Users run air hoses and sensor cables to their grippers and want a fixed point for them on the robot's elbow.

- The elbow offers a flat boss, 26 × 64 mm, with two M6 threads 38 mm apart along its length. Datum: midway between them, on the face.
- The user's hose clamp needs two M5 through-holes, also 38 mm apart and parallel to the threads. They must be 60 mm out from the boss's face, in an upright face 42 mm to the side of the datum.
- Hoses tug with up to 100 N.
- It gets unscrewed and swapped by users, so scratches must not start rust quickly.
- 600 a year.

Two faces at right angles with two holes each call for a simple angle. It is laser-cut from 3 mm DC01 and bent once. Zinc plating goes on instead of paint, because it still protects the steel at a scratch.

The strip is 70 mm wide, which leaves 16 mm from each hole's centre to the edge. The foot covers the boss and runs 42 mm to the side, so a key reaches the M6 heads well clear of the upright leg. That leg is 76 mm high, with the M5 holes 60 mm up.

A tug of 100 N at the clamp acts up to 73 mm from the M6 holes and makes 7.3 N m there. The section left is 56.8 × 3 mm: 7,300 / 85 = 86 MPa. The sheet can take that again and again.

CAD program (build123d, mm):

```python
"""Dress bracket."""

import math
from collections import namedtuple
from build123d import *

X, Y, Z = Vector(1, 0, 0), Vector(0, 1, 0), Vector(0, 0, 1)
CLEAR = {3: 3.4, 4: 4.5, 5: 5.5, 6: 6.6, 8: 9, 10: 11, 12: 13.5, 16: 18}  # ISO 273, medium; M16 takes the whole-number drill
CLAMP_T = 3
ELBOW_CLAMP_SCREWS = 38
DRESS = (70, 42, 76)


def aim(at, way, x=None):
    """A place whose z points along way."""
    way = Vector(way).normalized()
    return Plane(Vector(at), x_dir=x or (Y if abs(way.X) > 0.99 else X - way * way.X), z_dir=way).location


def spot(place, x=0, y=0, z=0):
    return (place * Pos(x, y, z)).position


def way_of(place, way=Z):
    return spot(place, *way) - place.position


def outline(points):
    """A face through (u, v) corners; a third number rounds that corner."""
    runs, flat = [], [Vector(p[0], p[1]) for p in points]
    for k, point in enumerate(points):
        here, radius = flat[k], point[2] if len(point) > 2 else 0
        a, b = (flat[k - 1] - here).normalized(), (flat[(k + 1) % len(flat)] - here).normalized()
        half = math.acos(max(-1, min(1, a.dot(b)))) / 2
        runs.append([here + a * (radius / math.tan(half)), here + (a + b).normalized() * (radius / math.sin(half) - radius), here + b * (radius / math.tan(half))] if radius else [here])
    edges = []
    for run, following in zip(runs, runs[1:] + runs[:1]):
        if len(run) == 3:
            edges.append(Edge.make_three_point_arc(*run))
        if (run[-1] - following[0]).length > 1e-6:
            edges.append(Edge.make_line(run[-1], following[0]))
    return Face(Wire(edges))


def disc(d, at=(0, 0)):
    return Face(Wire.make_circle(d / 2, Plane((at[0], at[1], 0))))


def along_y(face, start, end, mode=Mode.ADD):
    return extrude(Plane.XZ.offset(-start) * face, amount=end - start, dir=Y, mode=mode)


def along_z(face, start, end, mode=Mode.ADD, place=Location()):
    return extrude(place * Pos(0, 0, start) * face, amount=end - start, dir=way_of(place), mode=mode)


Strip = namedtuple("Strip", "path width holes")
DRESS_STRIP = Strip([(-14, 0), (DRESS[1], 0), (DRESS[1], DRESS[2])], DRESS[0],
                    [*[(0, 14, k * ELBOW_CLAMP_SCREWS / 2, 6) for k in (-1, 1)], *[(1, DRESS[2] - 16, k * ELBOW_CLAMP_SCREWS / 2, 5) for k in (-1, 1)]])


def strip_legs(strip):
    """Each leg's first corner, direction and length, and the angle by which the strip turns up at each bend."""
    points = [Vector(*p) for p in strip.path]
    legs = [(a, (b - a).normalized(), (b - a).length) for a, b in zip(points, points[1:])]
    return legs, [math.degrees(math.asin(max(-1, min(1, a[1].cross(b[1]).Z)))) for a, b in zip(legs, legs[1:])]


strip = DRESS_STRIP

legs, turns = strip_legs(strip)
ups = [Z.cross(way) for _, way, _ in legs]
mitres = [ups[0], *[(a + b) / (1 + a.dot(b)) for a, b in zip(ups, ups[1:])], ups[-1]]
under = [(*p, r) for p, r in zip(strip.path, [0, *[CLAMP_T * (2 if turn > 0 else 1) for turn in turns], 0])]
over = [(p[0] + m.X * CLAMP_T, p[1] + m.Y * CLAMP_T, r) for p, m, r in zip(strip.path, mitres, [0, *[CLAMP_T * (1 if turn > 0 else 2) for turn in turns], 0])]
with BuildPart() as piece:
    along_y(outline(under + over[::-1]), -strip.width / 2, strip.width / 2)
    for leg, distance, y, d in strip.holes:
        at = legs[leg][0] + legs[leg][1] * distance
        along_z(disc(CLEAR[d]), -1, CLAMP_T + 1, Mode.SUBTRACT, aim((at.X, y, at.Y), (ups[leg].X, 0, ups[leg].Y)))

result = piece.part
```
